In a belt hoist, two idlers turn on one fixed axle between the hoist's side plates. A spacer between each plate and the nearer idler keeps that idler in line with its reel.

- Axle: 10 mm across. It also sets the distance between the side plates, so the row of parts on it must never be clamped; 0.5 mm of play at each end is right.
- From the plate's inner face, the idler's ball bearing (10 × 30 × 9) begins at 18.5 mm.
- Only the bearing's inner ring may be touched; it is 16 mm across.
- A circlip in the turning idler leaves a free space of 21 mm across.
- Side force: a belt with 406 N that runs 0.5 mm out of line over 40 mm gives 406 × 0.5 / 40 = 5 N.
- Needed: 600 a year.

With 5 N of side force and no clamping, this can be a piece of tube that needs no turning. I saw it from aluminium 6061-T6 tube, 13 mm outside with a 1.4 mm wall.

The bore of 10.2 mm slides freely over the axle. The outside of 13 mm stays within the bearing's 16 mm inner ring, so the tube never rubs on the seal, and it stands 4 mm clear of the circlip.

The length is 18 mm, which leaves the 0.5 mm of play. A tube longer than the gap would hold the side plate off the end of the axle, and the screws would then press on the bearings. The idler can wander by that half millimetre, which a flat belt between flanges tolerates.

The part in CadQuery (millimetres):

```python
"""Short idler spacer."""

import cadquery as cq

IDLER_TUBE, IDLER_TUBE_WALL, IDLER_SPACERS = 13, 1.4, {"Short": 18, "Half": 110, "Long": 175}

kind = "Short"
bore = IDLER_TUBE - 2 * IDLER_TUBE_WALL
outside = IDLER_TUBE

result = (
    cq.Workplane("XY")
    .circle(outside / 2)
    .circle(bore / 2)
    .extrude(IDLER_SPACERS[kind])
)
```
